- Holds the thrust bearings of a ball screw at the rear of a tubular body, and the rubber-like bumper that stops the piston.
- Datum: front face, which rests on the floor of the body's seat, 28 mm across and 20 mm deep.
- Belt box: flat face across the body's end, with a 24 mm hole and room to 12 mm behind that face. It must clamp this part without play.
- Bumper: 20.5 mm across, with a 22.4 × 1.8 mm flange at its base. It snaps in at the front and stands out 2.5 mm.
- Bearings: two 696, 15 × 5 mm, with a 0.1 mm shim between; the stack starts at 12.95 mm.
- A threaded ring, M20 × 1, 6 mm long with a 15 mm nose, clamps the stack from behind.
- A stepped shaft passes through: 10 mm across to 12 mm from the front face, then 8 mm, and 6 mm in the bearings.
- Thrust 115 N both ways, plus bumps at homing.
- Quantity: 5,000 a year.

Both outside seats, the bearing bore and the thread decide how true the screw runs, so they are cut in one chucking from 6061 bar.

The large diameter is 27.97 mm and ends in a shoulder at 20.04 mm. That stands 0.04 mm proud of the body, so the belt box nips it and thrust can't shift it either way. The length is held to 0.02 mm. Behind it, a 23.97 mm pilot centres the belt box and ends at 29 mm.

The bearing bore is 15 mm from 12.95 mm. A 12.6 mm hole leaves a ledge for the outer ring and 1.3 mm round the shaft. The M20 thread starts behind a 2 mm relief, which leaves 1.8 mm of wall.

At the front, a recess 3.5 mm deep with a groove at its floor takes the bumper's flange. Some 9.4 mm of solid metal separates it from the bearings.

The part in build123d (millimetres):

```python
"""Bearing holder."""

import math
from collections import namedtuple
from build123d import *

STROKE = 300
SPARE = 2
SLIP = 0.03
LEAD_IN = 0.5
BREAK = 0.3
Bearing = namedtuple("Bearing", "bore inner shield outer wide")
B696 = Bearing(6, 8.9, 12.5, 15, 5)
BODY_L = 389.5
SEAT_D = 28
RELIEF_W = 2
COVER_Y = 4.7
COVER_L = 22.8
BUMPER_L, BUMPER_D, BUMPER_FLANGE_D, BUMPER_FLANGE_T, BUMPER_SUNK = 6, 20.5, 22.4, 1.8, 3.5
BUMPER_SEAT_D, BUMPER_GROOVE_D, BUMPER_GROOVE_W = BUMPER_D + 0.1, BUMPER_FLANGE_D + 0.2, BUMPER_FLANGE_T + 0.1
BUMPER_OUT = BUMPER_L - BUMPER_SUNK
PISTON_Y = COVER_Y + COVER_L + BUMPER_OUT + SPARE + STROKE
PISTON_L = 33
HOLDER_Y = PISTON_Y + PISTON_L + SPARE + BUMPER_OUT
HOLDER_NIP = 0.04  # its shoulder stands proud of the body, so that the belt box clamps it
HOLDER_SUNK, HOLDER_L, HOLDER_PILOT_D, HOLDER_BORE = BODY_L - HOLDER_Y + HOLDER_NIP, 29, 24, 12.6
THRUST_Z = 13
SHIM_T = 0.1
THRUST_SEAT_Z = THRUST_Z - SHIM_T / 2
STOPPER_Z = THRUST_Z + 2 * B696.wide
STOPPER_D = 20
STOPPER_RELIEF_D, STOPPER_RELIEF_Z = 20.3, STOPPER_Z - 1
BASE = (Align.CENTER, Align.CENTER, Align.MIN)
CUT = Mode.SUBTRACT


def barrel(d, z0, z1, mode=Mode.ADD):
    """A round step about Z."""
    with Locations((0, 0, z0)):
        Cylinder(d / 2, z1 - z0, align=BASE, mode=mode)


def bore(d, z0, z1):
    barrel(d, z0, z1, CUT)


def ease(size, *rims):
    """Chamfers the round edges about Z that are given as (diameter, z)."""
    def wanted(e):
        return math.hypot(e.arc_center.X, e.arc_center.Y) < 1e-4 and any(abs(2 * e.radius - d) + abs(e.arc_center.Z - z) < 1e-4 for d, z in rims)
    chamfer(edges().filter_by(GeomType.CIRCLE).filter_by(wanted), size)


outer, pilot, mouth = SEAT_D - SLIP, HOLDER_PILOT_D - SLIP, STOPPER_RELIEF_Z
with BuildPart() as holder:
    barrel(outer, 0, HOLDER_SUNK)
    barrel(pilot, HOLDER_SUNK, HOLDER_L)
    bore(HOLDER_BORE, 0, HOLDER_L)
    bore(BUMPER_SEAT_D, 0, BUMPER_SUNK)
    bore(BUMPER_GROOVE_D, BUMPER_SUNK - BUMPER_GROOVE_W, BUMPER_SUNK)
    bore(B696.outer, THRUST_SEAT_Z, HOLDER_L)
    bore(STOPPER_D, mouth, HOLDER_L)
    bore(STOPPER_RELIEF_D, mouth, mouth + RELIEF_W)
    ease(LEAD_IN, (pilot, HOLDER_L), (BUMPER_SEAT_D, 0))
    ease(BREAK, (outer, 0), (outer, HOLDER_SUNK), (B696.outer, mouth))

result = holder.part
```
